Beside the seat of a leg press the user holds two grips on one U-shaped tube. The middle of that tube crosses the seat beam. I need the piece that fixes it there.

Take the beam's top as datum. It has a flat 40 mm wide along the beam. Two M10 bolts go down through the beam on its centre line, 88 mm apart, and the handle can be moved to a second pair of holes. The handle's tube is 32 mm outside and crosses at right angles, midway between the bolts. It will be welded to your piece, and the bolts must be tightened from above with a socket.

Each grip may be pulled up with 500 N, centred about 180 mm ahead of the crossing. Indoor use, 1,500 a year.

Pulling up on both grips tries to tip the handle. The front bolt then holds 1,000 × (180 + 44) / 88 = 2.5 kN, which is easy for M10, but the piece between must be stiff. I use a solid S355 bar, 40 × 20 mm, sawn to 120. It covers the beam's flat exactly.

A cradle of 32.3 mm diameter is milled across it, with its axis 23 mm above the beam. The bar's top is 3 mm below that axis, so the tube drops in from above and can be welded along both edges. Under the tube 6.85 mm of steel remains.

The axes of the two 11 mm holes are 28 mm from the tube's side, and a socket needs about 12. The bar is tumbled to take off sharp edges and powder coated with the handle.

The part in CadQuery (millimetres):

```python
"""Handle tab."""

import cadquery as cq

BOLT_HOLE = 11
FIT_UP = 0.3
HANDLE_PITCH = 88
HANDLE_D = 32
TAB_L, TAB_W, TAB_H, TAB_SEAT = HANDLE_PITCH + 32, 40, 20, 23  # a bar that cradles the handle

handle = (
    cq.Workplane("XZ")
    .center(0, TAB_SEAT)
    .circle((HANDLE_D + FIT_UP) / 2)
    .extrude(TAB_W, both=True)
)

tab = (
    cq.Workplane("XY")
    .box(TAB_L, TAB_W, TAB_H, centered=(True, True, False))
    .cut(handle)
    .faces("<Z")
    .workplane(origin=(0, 0, 0))
    .rarray(HANDLE_PITCH, 1, 2, 1)
    .hole(BOLT_HOLE)
)

result = tab
```
